- First gear of a toy's drive, fixed on a small motor's shaft.
- Datum: the motor's face, measured along the shaft.
- Shaft: 2 mm, knurled to 2.15 mm over the crests, ending at 9 mm. A boss on the motor reaches 1.6 mm.
- It drives a 30-tooth crown gear, module 0.5, 20 degrees, and must turn 2.14 times as fast. The crown's axis crosses the shaft's line at 12.2 mm. Its teeth lie between 4.0 and 4.9 mm; their tips are 3.1 mm from the shaft's axis and their roots 4.25 mm.
- The crown's hub, 4.1 mm across, blocks the way from 10.15 mm on.
- Motor: 6,800 rpm loaded, 2.5 mN·m at stall.
- Fitted in the works, 30,000 a year, with no gauge to set its depth.

The ratio fixes 14 teeth of module 0.5. Tooth load is slight: 2.5 mN·m at 3.5 mm radius is 0.7 N. The grip on the shaft decides the material. A 1.97 mm bore is forced over 2.15 mm crests, 9% larger, and nylon stretches over them where a stiffer plastic may split.

The bore is blind and 6.4 mm deep. The worker presses until the shaft's end bottoms, and the teeth then start 2.6 mm from the motor, 1 mm clear of its boss. They run to 6.6 mm, so the crown's narrow ring is covered with room on both sides.

Beyond the teeth a plain 4.4 mm hub lengthens the grip. Its closed end is 0.8 mm thick and stops at 9.8 mm, 0.35 mm before the crown's hub.

The teeth are shifted outward by 0.2 module. Their tips reach 4.1 mm and clear the crown's roots by 0.15. The part is injection moulded and gated on the closed end.

The part in CadQuery (millimetres):

```python
"""Motor pinion. Its bore is blind: it is pressed on until the shaft's end bottoms.

z = 0 is the toothed end, 2.6 mm from the motor's face; z runs away from the motor."""

from math import acos, cos, degrees, pi, radians, sin, tan
import cadquery as cq

DRAFT = 1
LEAD_IN = 0.3
MOTOR_SHAFT_L = 9
MODULE = 0.5
PRESSURE_ANGLE = 20
MOTOR_SHIFT = 0.2
THINNING = 0.04
MOTOR_TEETH = 14
MOTOR_ADDENDUM = 1
MOTOR_PINION_AT, MOTOR_PINION_L, MOTOR_PINION_BORE = 2.6, 4, 1.97
MOTOR_PINION_HUB_D, MOTOR_PINION_END = 4.4, 0.8


def polar(radius, angle):
    return radius * cos(radians(angle)), radius * sin(radians(angle))


def tooth_width(teeth, shift, radius):
    """Half the angle that an involute tooth takes at that radius, in radians."""
    pitch_r = MODULE * teeth / 2
    base_r = pitch_r * cos(radians(PRESSURE_ANGLE))
    thick = MODULE * (pi / 2 + 2 * shift * tan(radians(PRESSURE_ANGLE))) - THINNING
    roll = acos(min(base_r / radius, 1))
    return thick / (2 * pitch_r) + tan(radians(PRESSURE_ANGLE)) - radians(PRESSURE_ANGLE) - tan(roll) + roll


def gear_outline(teeth, shift, addendum, first):
    """Involute teeth; first is the angle of the first tooth, in pitches."""
    pitch_r = MODULE * teeth / 2
    root, tip = pitch_r + MODULE * (shift - 1.25), pitch_r + MODULE * (shift + addendum)
    start = max(root, pitch_r * cos(radians(PRESSURE_ANGLE)))
    middle = (start + tip) / 2

    def spot(radius, side, tooth):
        return polar(radius, (tooth + first) * 360 / teeth + side * degrees(tooth_width(teeth, shift, radius)))

    outline = cq.Workplane("XY").moveTo(*spot(root, -1, 0))
    for k in range(teeth):
        if k > 0:
            outline = outline.lineTo(*spot(root, -1, k))
        if start > root:
            outline = outline.lineTo(*spot(start, -1, k))
        outline = (
            outline.threePointArc(spot(middle, -1, k), spot(tip, -1, k))
            .lineTo(*spot(tip, 1, k))
            .threePointArc(spot(middle, 1, k), spot(start, 1, k))
        )
        if start > root:
            outline = outline.lineTo(*spot(root, 1, k))
    return outline.close()


depth = MOTOR_SHAFT_L - MOTOR_PINION_AT
pinion = (
    gear_outline(MOTOR_TEETH, MOTOR_SHIFT, MOTOR_ADDENDUM, 0)
    .extrude(MOTOR_PINION_L)
    .faces(">Z")
    .workplane(origin=(0, 0, 0))
    .circle(MOTOR_PINION_HUB_D / 2)
    .extrude(depth + MOTOR_PINION_END - MOTOR_PINION_L, taper=DRAFT)
    .faces("<Z")
    .workplane(origin=(0, 0, 0))
    .cskHole(MOTOR_PINION_BORE, MOTOR_PINION_BORE + 2 * LEAD_IN, 90, depth)
)

result = pinion
```
